- Joins the tube of a robot's upper arm to a cast joint housing; the same piece serves both ends.
- Datum: the housing's flat end face, 144 mm across.
- The housing has a 124 H7 bore, 23.5 mm deep. Round it are sixteen M5 threads on a 133 mm circle, and a 4 mm dowel on the same circle that stands out 5 mm.
- The aluminium tube is 120 mm outside with a 4 mm wall. It ends 10 mm from the face. Two opposite 6 mm holes cross it 22 mm from its end.
- An air tube and three cables pass through the middle.
- Load: 1050 N m of bending in a hard stop, and about 200 N m of twist.
- The joint must come apart for service.
- 300 a year.

One end is a spigot for the housing and the other a socket for the tube. The spigot is 123.9 mm across and 23 mm long, so it centres the arm while the shoulder seats on the housing's face. The socket takes 40 mm of tube, which is glued in, since a weld would soften the aluminium. In bending, the bond sees 1050 N m / (π x 60² x 40) = 2.3 MPa of shear.

Sixteen M5 screws clamp the shoulder. The hard stop pulls the worst one with 4 x 1050 / (16 x 0.133) = 2 kN, well under a preload of 5.5 kN, so the faces stay shut. The heads sit 8 mm above the face in flutes milled into the flare. Without flutes, the flare would cover them.

The dowel's hole is 4.2 mm, since it only sets the angle for assembly. The pin holes lie between two flutes. A 98 mm bore passes the lines.

The round shape is turned from thick 6061 tube in two chuckings, then drilled and fluted on the mill.

The part in build123d (millimetres):

```python
"""Upper arm flange."""

import functools
import math
from typing import NamedTuple
from build123d import *

SNUG = 0.02
SLIP = 0.1
TUBE_GLUE = 0.4
EDGE = 0.5
UPPER_TUBE = 120
FLARE = 50
SOCKET = 40
LINK_PIN = 6
LINK_PIN_Z = 32
RELIEF = 0.5  # behind a spigot that seats on its shoulder
CLAMP_SEAT, CLAMP_PIN, CLAMP_PIN_CLEAR = 8, (4, 10), 4.2  # the seats of a socket's axial screws over its shoulder, the dowel that clocks it, and its hole for that dowel
NOSE_BACK = 3
NOSE_LEAD = (2.5, 15)
BEARING_W = 7
TUBE_BEARING = (27, 4)  # bearing 6704, which steadies the wire tube in the rotor shaft
READER_UP = 15
BOARD_UP = 8
BOARD_T = 1.6
POLE_PITCH = 6.5


class Board(NamedTuple):
    """A joint's drive board: a disc with the wire tube's hole at the origin."""

    name: str
    d: int
    x: int  # the disc's centre
    plug: str  # the motor's plug, its place and its pitch
    plug_x: int
    pitch: float

    def edge(self, angle):
        """How far its edge lies from the joint's axis."""
        return self.x * math.cos(math.radians(angle)) + math.sqrt(self.d**2 / 4 - (self.x * math.sin(math.radians(angle))) ** 2)


SMALL_BOARD, LARGE_BOARD = Board("Drive board", 86, 0, "Motor plug", -36, POLE_PITCH), Board("Large drive board", 124, -13, "Large motor plug", -67, 10.16)


class Drive(NamedTuple):
    """One size of joint drive; z = 0 is the reducer's seat, the output lies at -z."""

    name: str
    size: int
    ratio: int
    gear: tuple  # the reducer's rated and peak torque, and the tilting moment that its bearing allows, N m
    rated: int  # at the joint, with this motor
    peak: int
    speed: int
    flange: tuple  # reducer flange: diameter, thickness
    ring: tuple  # its screws: circle, count, thread, length
    body: tuple  # reducer body: diameter, depth
    nose: tuple  # seal track, seal's outside, seal's width
    output: tuple  # output disc: diameter, distance from the seat
    output_ring: tuple  # circle, count, thread, length
    intake: tuple  # input boss, shaft, bore
    intake_ring: tuple
    motor: tuple  # outside, stack, stator bore, rotor bore, end winding, N m
    can: tuple  # motor housing: outside, height of its end wall over the input boss
    can_ring: tuple
    brake: tuple  # diameter, height, N m holding and slipping
    brake_ring: tuple
    spigot: tuple  # output flange: diameter, thickness; the neck round it
    radial: tuple  # count, thread, length; the length of two dowels of that diameter
    tube_seat: int  # how deep the wire tube stands in the output flange
    board: Board
    grams: tuple  # reducer housing, output, input; stator, rotor; brake
    skirt: tuple = (0, 0)  # diameter and thickness of a disc on the output flange, where the reducer is wider than the next link's neck
    axial: tuple = ()  # the ring of screws that clamps a link's socket on this face, in place of radial ones

    @property
    def rim(self):
        return self.flange[1] + self.ring[2] + 1.5

    @property
    def seam(self):
        return self.rim + self.skirt[1]

    @property
    def output_t(self):
        return self.spigot[1] + self.skirt[1]

    @property
    def spigot_l(self):
        return self.output[1] + self.output_t - self.seam

    @property
    def radial_at(self):
        return self.spigot_l - self.spigot[1] / 2

    @property
    def spigot_d(self):
        return self.spigot[0] - (SLIP if self.axial else SNUG)

    @property
    def z_seal(self):
        return NOSE_BACK + NOSE_LEAD[0] + 1 - self.output[1]

    @property
    def z_input(self):
        return self.body[1] + 7

    @property
    def z_stack(self):
        return self.z_input + 4

    @property
    def z_lead(self):
        return self.z_stack + self.motor[1] + 3.5

    @property
    def z_heads(self):
        return self.z_input + self.intake_ring[3] - self.intake_ring[2] - 2

    @property
    def z_steady(self):
        return self.z_heads - 8 - TUBE_BEARING[1] if self.intake[2] > 30 else self.z_input

    @property
    def z_wall(self):
        return self.z_input + self.can[1]

    @property
    def z_bearing(self):
        return self.z_wall + 2

    @property
    def z_brake(self):
        return self.z_bearing + BEARING_W + 1

    @property
    def z_encoder(self):
        return self.z_brake + self.brake[1]

    @property
    def z_board(self):
        return self.z_encoder + READER_UP + BOARD_T + BOARD_UP


MEDIUM = Drive("Medium", 40, 160, (382, 841, 600), 382, 841, 120, (166, 13), (154, 12, 6, 25), (140, 38), (110, 118, 6), (100, 30), (76, 12, 8, 25), (60, 54, 44), (52, 6, 4, 35),
               (115, 24, 87, 72, 6.5, 4), (123, 37), (131, 6, 4, 12), (100, 22, 3, 2.6), (90, 3, 4, 30), (126, 14, 144), (12, 8, 20, 20), 12, LARGE_BOARD, (4300, 1150, 550, 780, 340, 850), (172, 6))
SMALL = Drive("Small", 25, 100, (87, 204, 156), 87, 204, 180, (108, 9), (99, 8, 4, 16), (90, 28), (80, 86, 5), (72, 23), (58, 8, 5, 16), (40, 34, 26), (34, 6, 3, 30),
              (70, 18, 51, 40, 5, 1.25), (76, 31), (83, 6, 3, 10), (72, 16, 2, 1.7), (64, 3, 3, 25), (92, 12, 108), (8, 6, 16, 16), 10, SMALL_BOARD, (1430, 420, 200, 260, 110, 340))
ROLL = SMALL._replace(name="Roll", size=32, gear=(178, 433, 400), flange=(142, 11), ring=(130, 12, 5, 20), body=(115, 28), nose=(105, 113, 6), output=(97, 26), output_ring=(68, 8, 6, 30),
                      tube_seat=7, grams=(2700, 900, 250) + SMALL.grams[3:], spigot=(92, 4, 114), skirt=(148, 22), axial=(103, 12, 5, 30))  # the wrist's motor on a larger gear, whose bearing carries the whole forearm
UPPER_END = MEDIUM._replace(spigot=(124, 14, 144), axial=(133, 16, 5, 20))  # both ends of the upper arm: 88 kN of preload keep their faces shut up to 2900 N m
X = Vector(1, 0, 0)
Z = Vector(0, 0, 1)
CLEAR = {3: 3.4, 4: 4.5, 5: 5.5, 6: 6.6, 8: 9, 10: 11, 12: 13.5}
SPOT = {5: 10, 6: 11, 8: 14, 10: 18}


class Bore(NamedTuple):
    """A hole from its mouth inward."""

    at: Vector
    along: Vector
    d: float
    depth: float
    blind: bool = False
    thread: float = 0
    thread_depth: float = 0
    pitch: float = 0
    sink: float = 0
    spot: tuple = ()
    ream: bool = False


def plain(points, along, d, depth, **more):
    return [Bore(Vector(p), along, d, depth, **more) for p in points]


def polar(r, angle, z=0):
    return Vector(r * math.cos(math.radians(angle)), r * math.sin(math.radians(angle)), z)


def circle_of(pcd, count, z, start=0.5):
    return [polar(pcd / 2, (k + start) * 360 / count, z) for k in range(count)]


def outline(points):
    """A closed outline; a point with a third number is reached by an arc of that radius, anticlockwise if it is positive."""
    with BuildSketch() as sketch:
        with BuildLine():
            for a, b in zip(points, points[1:] + points[:1]):
                RadiusArc(a[:2], b[:2], -b[2]) if len(b) > 2 else Line(a[:2], b)
        make_face()
    return sketch.sketch


def turned(profile):
    """A piece of revolution about z, from its half section (radius, z)."""
    with BuildPart() as part:
        revolve(Plane.XZ * outline(profile), Axis.Z)
    return part.part


@functools.cache
def hole_form(d, depth, thread, thread_depth, sink, spot):
    mouth = [(thread / 2, -1), (thread / 2, thread_depth)] if thread else [(d / 2, -1)]
    if thread and thread_depth < depth:
        mouth.append((d / 2, thread_depth))
    if sink:
        mouth = [(sink / 2 + 1, -1), (d / 2, (sink - d) / 2)]
    if spot:
        mouth = [(spot[0] / 2, -1), (spot[0] / 2, spot[1]), (d / 2, spot[1])]
    return turned([(0, -1), *mouth, *([(d / 2, depth)] if depth > thread_depth else []), (0, depth)])


def drill(bores):
    """Cuts holes in the piece that is being built."""
    forms = [hole_form(b.d, b.depth, b.thread, b.thread_depth, b.sink, b.spot) for b in bores]
    add([Plane(b.at, z_dir=b.along).location * form for b, form in zip(bores, forms)], mode=Mode.SUBTRACT)


def clamp_face(d):
    """Where a clamped socket bears, from its shoulder: the forearm's collar reaches over the spigot to the skirt."""
    return -d.spigot_l * (d is ROLL)


def clamp_pin(d, z):
    return Vector(0, d.axial[0] / 2, z)


def flare(d, tube):
    """The flared socket of a link tube, from its shoulder at z = 0."""
    lip, bore = tube / 2 + 2, (tube + TUBE_GLUE) / 2
    return [(d.spigot[2] / 2, 6), (lip, FLARE, -150), (bore + EDGE, FLARE), (bore, FLARE - EDGE), (bore, FLARE - SOCKET)]


def pin_bores(tube, *heights):
    """Radial holes for the spring pins, through a socket or its tube."""
    return [Bore(X * (side * (tube / 2 + 6)) + Z * z, X * -side, LINK_PIN, 12) for z in heights for side in (-1, 1)]


def spigot_flange_profile(d, tube):
    r, bore, z = d.spigot_d / 2, d.spigot[0] / 2 - 13, RELIEF - d.spigot_l
    return [(bore + 1, z), (r - 1, z), (r, z + 1), (r, 0), (d.spigot[2] / 2, 0), *flare(d, tube), (bore, FLARE - SOCKET), (bore, z + 1)]


def clamp_bores(d):
    (pcd, count, m, _), face = d.axial, clamp_face(d)
    return plain(circle_of(pcd, count, face), Z, CLEAR[m], CLAMP_SEAT - face) + plain([clamp_pin(d, face)], Z, CLAMP_PIN_CLEAR, CLAMP_PIN[1] / 2 + 0.5, blind=True)


d = UPPER_END
tube = UPPER_TUBE
profile = spigot_flange_profile(UPPER_END, UPPER_TUBE)

pcd, count, m, _ = d.axial
with BuildPart() as part:
    revolve(Plane.XZ * outline(profile), Axis.Z)
    with BuildSketch(Plane.XY.offset(CLAMP_SEAT)), PolarLocations(pcd / 2 + SPOT[m], count, start_angle=180 / count):
        SlotCenterToCenter(2 * SPOT[m], SPOT[m])
    extrude(amount=FLARE, mode=Mode.SUBTRACT)
    drill(clamp_bores(d) + pin_bores(tube, LINK_PIN_Z))

result = part.part
```
